The upper half of a toy quadcopter's airframe covers the circuit board, shuts in the motors and carries the lights. Heights are from the floor, positions from the midpoint between rotors, X forward. It meets the lower shell at 17.5 mm, with a 1.4 mm screw 10 mm inboard of each motor. The motors, 8 mm across and located by the lower shell, stand at X and Y ±34 with their tops at 24.2 mm; propeller blades sweep above 25.6 mm. Eight-sided guard pegs, 1.8 mm over the corners and 1.9 mm long, rise from 17.5 mm at 7.7 mm from each motor axis, 60° either side of its outward diagonal. The guards' four rings, from 25.7 mm up, reach 30 mm from the motor axes toward the hood. The board's top is at 20.4 mm, with screws at (0, ±10.6) and an 8.2 mm square foam collar at (-10, -3.4) to be squeezed to 2.2 mm. Two leads from each motor run along its arm to sockets on the board at (±5.6, ±10.6); the lamps' sockets are at (19.2, -0.5) and (-17.8, -0.5). The lever of the board's slide switch, 1.5 mm high and centred at 22.25 mm, sweeps X ±2 and sticks out to Y 20.95. The canopy's bosses stand at 26.6 mm: screws at (44, 0) and (-26.5, 0), sockets of 1.7 mm at (0, ±14). Lenses start at X 63.1 and -38, each with a 3 mm lamp behind. Yearly need: 100,000.

The motors must not come out when a child pulls off a propeller. Each arm therefore ends in a collar with a 6.8 mm lip just over the can. The collar's bore is 8.3 mm, because the lower shell already locates the can and a second tight fit would fight it. Beside it, ears with 1.7 mm holes crush the corners of the guard's pegs.

The piece is ABS, moulded with 1 mm walls. The arms are open below and become boxes when screwed down. The hood's deck is at 26.6 mm, with two pegs for the canopy and windows over the board's sockets. Two wells reach down to the board and clamp it under their screws, and a third post presses the foam. The lamps sit far out, so a 6.4 mm wide spine runs to nose and stern; two keels 4 mm deep stiffen each end against knocks.

The part in build123d (millimetres):

```python
"""Frame. Upper half of the airframe: four arms with pod collars and ears, the hood over the board, and the spine."""

import math
from build123d import *

WALL = 1.0
DRAFT, PIN_DRAFT, RIB_DRAFT = 1.0, 0.7, 0.55
SHUT_OFF = 4  # lean of the edges along which the halves of a mould shut on each other
UP = (Align.CENTER, Align.CENTER, Align.MIN)
DOWN = (Align.CENTER, Align.CENTER, Align.MAX)
ROTOR = 34
REACH = math.hypot(ROTOR, ROTOR)
MOTOR_SEAT = 4.2
SEAM = 17.5
ARM_TOP = 20.6
DECK = 26.6
CLEAR = 1.7
PEG = 1.4
PEG_HOLE = 1.7
PEG_H = 2
SPRUE_STUB = 2
MOTOR_D = 8
MOTOR_L = 20
MOTOR_FACE = MOTOR_SEAT + MOTOR_L
ARM = [(-35, 3.3), (-27, 2.8), (-17, 2.9), (-2, 4.75)]
POD_D = 10.4
COLLAR_BORE, LIP_BORE = MOTOR_D + 0.3, MOTOR_D - 1.2  # the collar clears the can by more than the two mouldings scatter, and its lip shuts the can in
LIP_Z = MOTOR_FACE + 0.05
POD_TOP = LIP_Z + WALL
WIRE_SLOT = 2.2
ARM_SCREW = -10
ARM_SCREW_SEAT = ARM_TOP - 1.1
ARM_BOSS = SEAM + 1
HEAD_BORE = 2.9
EAR_R, EAR_W, EAR_TOP, EAR_ANGLE = 7.7, 4.6, 20.4, 60
GUARD_PEG, GUARD_PEG_H, GUARD_PRESS = 1.8, 1.9, 0.1  # the corners of the eight-sided pegs crush in the round holes of the ears
WAIST_R, BODY_FRONT, BODY_REAR, BODY_SIDE = 30.2, 28.5, -23, 19.5
HOOD_EDGE, INSIDE_R = 0.9, 0.5  # radii of the deck's edge, and of the corners inside the hood and between the keels
SPINE_W, KEEL_Y, KEEL_W, KEEL_H = 6.4, 2.25, 1.2, 4  # two keels carry a knock on the nose or stern
CANOPY_SCREWS = [(44, 0), (-26.5, 0)]
CANOPY_PEGS = [(0, 14), (0, -14)]
HATCHES, HATCH_W = [(4, 23), (-21, -14.6)], 9.6  # over the sockets of the lamps
DECK_WINDOW, DECK_WINDOW_PITCH = (5.4, 6), (12.4, 20.6)  # over those of the motors
CANOPY = [
    (-44, 4.7, 2.6, 38.2, 39.0, 31.0),
    (-38, 6.0, 3.2, 38.1, 39.2, 30.4),
    (-32, 8.2, 3.9, 38.0, 39.4, 29.6),
    (-24, 12.9, 5.2, 37.8, 39.9, 29.2),
    (-13, 17.2, 6.7, 37.6, 40.5, 29.2),
    (-6, 19.8, 7.2, 37.4, 40.8, 29.2),
    (0, 20.2, 7.3, 37.3, 40.9, 29.2),
    (5, 19.2, 7.3, 37.1, 40.7, 29.2),
    (11, 15.2, 7.1, 36.8, 40.2, 29.2),
    (17, 11.4, 6.7, 36.2, 39.5, 29.2),
    (23, 8.8, 6.2, 35.4, 38.7, 29.2),
    (32, 7.7, 5.6, 34.5, 37.7, 29.0),
    (41, 7.2, 5.1, 33.6, 36.5, 28.4),
    (50, 6.6, 4.6, 32.2, 34.8, 27.2),
    (58, 5.6, 3.9, 30.7, 32.8, 26.0),
    (63, 4.9, 3.4, 29.7, 31.6, 25.8),
]
BOW = CANOPY[-1][0]
LENS_PEG = 3
LAMP_ENDS = [(BOW + 0.1, 0), (-38, 180)]  # root of each lens, and the way it points
LAMP_BACK = 5.6
LAMP_Z = DECK + 1.95
BOARD_Z, BOARD_T = 19.6, 0.8
BOARD_TOP = BOARD_Z + BOARD_T
BOARD_SCREWS = [(0, 10.6), (0, -10.6)]  # through hood and board into the floor
BAROMETER = (-10, -3.4)
FOAM_W = 8.2
FOAM_FITTED = 2.2
SWITCH_AT = (0, 15.2)


def mirrored(half):
    """A closed outline from the corners of its +Y half."""
    return [*half, *((x, -y) for x, y in reversed(half))]


def slope(angle):
    return math.tan(math.radians(angle))


def drafted(plan, height, angle=DRAFT):
    """A plan drawn up (or down, for a negative height), its sides leaning in."""
    base = Plane((0, 0, plan.bounding_box().center().Z), z_dir=(0, 0, height))
    with BuildPart() as block:
        extrude(plan, abs(height), dir=base.z_dir)
        draft([f for f in block.faces() if abs(f.normal_at().Z) < 0.5], base, angle)
    return block.part


def post(d, root, tip, angle=PIN_DRAFT):
    """A boss, peg or cored hole with draft, from the height of its root to that of its tip, where it is d across."""
    length = abs(tip - root)
    return Solid.make_cone(d / 2 + length * slope(angle), d / 2, length, Plane((0, 0, root), z_dir=(0, 0, tip - root)))


def peg(root, tip):
    """A locating peg with a lead-in; its hole has 0.3 of play."""
    with BuildPart() as pin:
        add(post(PEG, root, tip))
        chamfer(pin.edges().filter_by(GeomType.CIRCLE).sort_by(SortBy.RADIUS)[0], 0.3)
    return pin.part


def web(corners, y, width):
    """A drafted rib along X at y; corners: its side view, of which the first lies at its root, where it has this width."""
    root, tip = corners[0][1], max((z for _, z in corners), key=lambda z: abs(z - corners[0][1]))
    with BuildPart() as rib:
        with BuildSketch(Plane.XZ.offset(-y)):
            Polygon(*corners, align=None)
        extrude(amount=width, both=True)
        with BuildSketch(Plane.XY.offset(root), mode=Mode.PRIVATE) as plan:
            with Locations((0, y)):
                Rectangle(200, width)
        add(drafted(plan.sketch, tip - root, PIN_DRAFT), mode=Mode.INTERSECT)
    return rib.part


def body_plan(z, inset=0):
    """The star-shaped body that the four rings leave free."""
    with BuildSketch() as plan:
        with Locations(((BODY_FRONT + BODY_REAR) / 2, 0)):
            Rectangle(BODY_FRONT - BODY_REAR - 2 * inset, 2 * (BODY_SIDE - inset))
        with GridLocations(2 * ROTOR, 2 * ROTOR, 2, 2):
            Circle(WAIST_R + inset, mode=Mode.SUBTRACT)
        fillet(plan.vertices(), 1.8 - inset)
    return plan.sketch.moved(Location((0, 0, z)))


def arm_plan(z, inset=0):
    with BuildSketch() as plan:
        Polygon(*mirrored([(x - inset * (x == ARM[0][0]), y - inset) for x, y in ARM])[::-1], align=None)
        fillet([v for v in plan.vertices() if ARM[0][0] + 1 < v.X < ARM[-1][0] - 1], 20)
    return plan.sketch.moved(Location((0, 0, z)))


def ear_plan(z, width):
    with BuildSketch() as plan:
        with Locations((-2, 0)):
            SlotCenterToCenter(4, width)
    return plan.sketch.moved(Location((0, 0, z)))


def at_rotors():
    return PolarLocations(REACH, 4, 45)


def at_ears():
    return PolarLocations(EAR_R, 2, -EAR_ANGLE, 4 * EAR_ANGLE)


def collar_room():
    """The seat of the can's head under the lip, with the slot toward the arm."""
    with BuildPart() as room:
        add(post(COLLAR_BORE, SEAM, LIP_Z, RIB_DRAFT))
        add(post(LIP_BORE, LIP_Z, POD_TOP, RIB_DRAFT))
        with BuildSketch(Plane.XY.offset(SEAM), mode=Mode.PRIVATE) as slot:
            RectangleRounded(POD_D / 2 + 0.8, WIRE_SLOT + 1.3, 1.2, align=(Align.MAX, Align.CENTER))
        add(drafted(slot.sketch, POD_TOP - SEAM, SHUT_OFF))
    return room.part


def hood(wall, radius):
    """The hood over the board or, with a wall, the room in it, rounded along the deck."""
    with BuildPart() as block:
        add(drafted(body_plan(SEAM, wall), DECK - wall - SEAM))
        fillet(block.faces().sort_by(Axis.Z)[-1].edges(), radius)
    return block.part


def keels(wall, screw, tip):
    """Two keels under the spine, from the hood's wall at x = wall past a screw to the tip; the channel between them has round corners."""
    top, way = DECK - WALL, math.copysign(1, tip)
    with BuildSketch(Plane.XY.offset(top - KEEL_H)) as plan:
        with Locations((tip, 0)):
            RectangleRounded(2 * abs(tip - wall), 2 * KEEL_Y - KEEL_W + 0.1, INSIDE_R + 0.2)
    with BuildPart() as channel:
        add(drafted(plan.sketch, KEEL_H, PIN_DRAFT))
        fillet(channel.faces().sort_by(Axis.Z)[-1].edges(), INSIDE_R)
        with Locations((screw, 0, top)):
            Cylinder(HEAD_BORE / 2, KEEL_H, align=DOWN)  # seat of the screw's head
    with BuildPart() as pair:
        root = wall - 0.8 * way
        add(web([(root, top), (tip, top), (tip, top - 0.8), (screw, top - KEEL_H), (root, top - KEEL_H)], 0, 2 * KEEL_Y + KEEL_W))
        add(channel.part, mode=Mode.SUBTRACT)
    return pair.part


def switch_notch():
    with BuildPart() as notch:
        with BuildSketch(Plane((SWITCH_AT[0], BODY_SIDE - WALL / 2, SEAM), x_dir=(1, 0, 0), z_dir=(0, -1, 0))):
            Trapezoid(5.6, BOARD_TOP + 3.1 - SEAM, 87, align=(Align.CENTER, Align.MIN))
        extrude(amount=1.5, both=True)
    return notch.part


with BuildPart() as arm:
    add(drafted(arm_plan(SEAM), ARM_TOP - SEAM, 4))
    fillet([e for e in arm.faces().sort_by(Axis.Z)[-1].edges() if abs(e.center().Y) > 1], 1.3)
    with BuildPart() as ears:
        ear = drafted(ear_plan(SEAM, EAR_W), EAR_TOP - SEAM, 2)
        with at_ears():
            add(ear)
        fillet(ears.edges().group_by(Axis.Z)[-1], 0.9)
    with BuildPart() as collar:
        add(post(POD_D - 0.2, SEAM, POD_TOP))
        fillet(collar.edges().sort_by(Axis.Z)[-1], 0.6)
with BuildPart() as channel:
    add(drafted(arm_plan(SEAM, WALL), ARM_TOP - WALL - SEAM, 4))
    with Locations((ARM_SCREW, 0, ARM_BOSS)):
        Box(HEAD_BORE + 2 * WALL, POD_D, 2, align=UP, mode=Mode.SUBTRACT)  # seat of the screw, well above the leads
        Cylinder(CLEAR / 2, ARM_TOP - ARM_BOSS, align=UP)
    with Locations((ARM_SCREW, 0, ARM_SCREW_SEAT)):
        Cylinder(HEAD_BORE / 2, 2, align=UP)
    with Locations((0, 0, SEAM)):
        Cylinder(POD_D / 2 - 0.05, 3, align=UP, mode=Mode.SUBTRACT)
        Cone(COLLAR_BORE / 2 + 0.35, COLLAR_BORE / 2 - 0.05, 0.5, align=UP)  # lead-in for the can
        with at_ears():
            Cylinder((GUARD_PEG - GUARD_PRESS) / 2, GUARD_PEG_H + 0.1, align=UP)
    add(collar_room())
with BuildPart() as frame:
    add(hood(0, HOOD_EDGE))
    with at_rotors():
        add(arm.part)
    with BuildSketch(Plane.XY.offset(DECK - WALL)):
        front, rear = LAMP_ENDS[0][0], LAMP_ENDS[1][0]
        Polygon(*mirrored([(rear - 5.5, 2.1), (rear - 1, SPINE_W / 2), (front + 1, SPINE_W / 2), (front + 5.5, 2.1)])[::-1], align=None)
    extrude(amount=WALL)
    with Locations(*(((BODY_FRONT + front - LAMP_BACK - 5) / 2, s * (SPINE_W - WALL) / 2, DECK) for s in (1, -1))):
        Box(front - LAMP_BACK - BODY_FRONT + 1, WALL, 1.2, align=UP)  # ribs of the spine
    for wall, (screw, _), (tip, _) in zip((BODY_FRONT, BODY_REAR), CANOPY_SCREWS, LAMP_ENDS):
        add(keels(wall, screw, tip))
    add(hood(WALL, INSIDE_R), mode=Mode.SUBTRACT)
    with Locations(BAROMETER):
        add(post(FOAM_W, DECK - WALL, BOARD_TOP + FOAM_FITTED))  # presses the foam collar
        add(post(FOAM_W - 2 * WALL, DECK, BOARD_TOP + FOAM_FITTED + WALL + 0.3), mode=Mode.SUBTRACT)
    with Locations(*BOARD_SCREWS):  # wells that stand on the board
        add(post(HEAD_BORE + 2 * WALL, DECK - WALL, BOARD_TOP))
        add(post(HEAD_BORE, DECK, BOARD_TOP + WALL), mode=Mode.SUBTRACT)
        with Locations((0, 0, BOARD_TOP)):
            Cylinder(CLEAR / 2, WALL, align=UP, mode=Mode.SUBTRACT)
    with at_rotors():
        add(channel.part, mode=Mode.SUBTRACT)
    add(switch_notch(), mode=Mode.SUBTRACT)
    with Locations(*CANOPY_PEGS):
        add(peg(DECK, DECK + PEG_H))
    add(post(SPRUE_STUB, DECK, DECK + PEG_H))
    for x, turn in LAMP_ENDS:
        with Locations(Location((x, 0, DECK), turn)):
            with Locations((2 - LAMP_BACK, 0, 0)):
                Box(1.4, 4.4, 1.5, align=UP)  # saddle of the 3 mm lamp
                with Locations((0, 0, LAMP_Z - DECK)):
                    Cylinder(1.53, 1.4, rotation=(0, 90, 0), mode=Mode.SUBTRACT)
            with Locations((LENS_PEG, 0, 0)):
                Hole(PEG_HOLE / 2, WALL)
    with Locations(*((x, y, DECK) for x, y in CANOPY_SCREWS)):
        Hole(CLEAR / 2, WALL)
    with BuildSketch(Plane.XY.offset(DECK)):
        for start, end in HATCHES:
            with Locations(((start + end) / 2, 0)):
                RectangleRounded(end - start, HATCH_W, 2)
        with GridLocations(*DECK_WINDOW_PITCH, 2, 2):
            RectangleRounded(*DECK_WINDOW, 2)
    extrude(amount=-WALL, mode=Mode.SUBTRACT)

result = frame.part
```
